- Bridges the dust bin's bay in a robot vacuum, and carries the laser scanner.
- Datum: floor under the axle's middle; y forward, z up.
- Below: the bin slides out backwards, 120.4 mm wide, with its top at z = 51.8 over its lid's seal.
- Supports: four posts, tops at z = 52.5, at (±65.5, -50) and (±65.5, -132).
- Scanner: 175 g, ears at z = 60 over (±30, -96) and (±30, -42); its body reaches down to z = 57.5 and back to y = -101.
- A reed switch, 14 mm in x, 23 mm in y and 5 mm high, is glued on top with its middle at (46, -96); through the tray it senses a magnet in the bin's lid.
- A rubber air duct's flange has its front face at y = -49.2. Its top edge, z = 39.4 to 42.4 and x = ±37, needs backing from the front.
- The floating cleaning head's two horns strike the underside near (±57.5, -42) at full lift.
- 60,000 a year.

Only 5.7 mm lie between the bin's top and the scanner's body, so the tray is a flat ABS plate, 2 mm thick, with its underside 0.7 mm above the bin. It spans 131 mm between posts.

Where the scanner's body leaves room, behind y = -101, two ribs stand 3 mm proud and stiffen the plate across. Four bosses lift the scanner's ears to z = 60. The plate reaches forward to y = -36, so it also stops the head's horns.

A tongue 74 mm wide hangs near the front, down to z = 39.4, and backs the duct's flange, which saves a separate clamp. One front corner is notched. Everything draws up or down, so a two-plate mould with a flat parting makes it.

The model, in CadQuery:

```python
"""Scanner tray."""

import math
import cadquery as cq

DRAFT = 0.6  # degrees, on tongue, ribs, bosses and their cored holes; the plate's edge and through holes are straight
CLEAR = 3.2  # holes for 2.9 thread-forming screws
SMALL_PILOT = 1.7
OUTLET = (37, 18, 38, -37.8)  # half width, bottom, top, end
PORT = (-49.2, -47.2)
BAY_END = -138
TRAY_Z, TRAY_SCREWS = 52.5, ((-65.5, -50), (65.5, -50), (-65.5, -132), (65.5, -132))
SCANNER_Z, SCANNER_SCREWS = 60, ((-30, -96), (30, -96), (-30, -42), (30, -42))


def taper(length):
    """What the draft takes off a width or diameter over this length."""
    return 2 * length * math.tan(math.radians(DRAFT))


def post(d, z0, z1):
    """A round boss or cored hole, d across at its tip z1, and wider toward its root z0."""
    height = abs(z1 - z0)
    return cq.Solid.makeCone(
        (d + taper(height)) / 2, d / 2, height,
        cq.Vector(0, 0, z0), cq.Vector(0, 0, math.copysign(1, z1 - z0)),
    )


def make_scanner_tray():
    y0, y1 = BAY_END + 1, -36
    tray = (
        cq.Workplane("XY", origin=(0, (y0 + y1) / 2, TRAY_Z))
        .rect(140, y1 - y0)
        .extrude(2)
        .edges("|Z")
        .fillet(4)
        .faces(">Z")
        .workplane(origin=(0, 0, TRAY_Z))
        .pushPoints(TRAY_SCREWS)
        .hole(CLEAR)
    )
    notch = cq.Workplane("XY").box(12, 13.5, 10, centered=False).translate((-80, -43.5, 50))
    tray = tray.cut(notch)

    # the tongue backs the air duct's flange
    width, thickness = 2 * OUTLET[0], 1.4
    drop = TRAY_Z - (OUTLET[2] + 1.4)
    tongue = (
        cq.Workplane("XY", origin=(0, PORT[0] + thickness / 2, TRAY_Z))
        .rect(width, thickness)
        .workplane(offset=-drop)
        .rect(width - taper(drop), thickness - taper(drop))
        .loft(ruled=True)
    )
    tray = tray.union(tongue)

    # ribs with round ends
    rib = (
        cq.Workplane("XY", origin=(0, 0, TRAY_Z + 1))
        .slot2D(112 + 1.3, 1.3)
        .workplane(offset=4)
        .slot2D(112 + 1.3 - taper(4), 1.3 - taper(4))
        .loft(ruled=True)
    )
    for y in (-114, -130):
        tray = tray.union(rib.translate((0, y, 0)))

    # bosses for thread-forming screws: the hole is SMALL_PILOT across where the thread bites, and narrows with the draft
    root = TRAY_Z + 1
    boss = post(4.8, root, SCANNER_Z)
    pilot = post(SMALL_PILOT - taper(SCANNER_Z - root - 4), SCANNER_Z, root)
    spots = cq.Workplane("XY").pushPoints(SCANNER_SCREWS)
    return (
        tray
        .union(spots.eachpoint(lambda loc: boss.moved(loc)))
        .cut(spots.eachpoint(lambda loc: pilot.moved(loc)))
    )


result = make_scanner_tray()
```
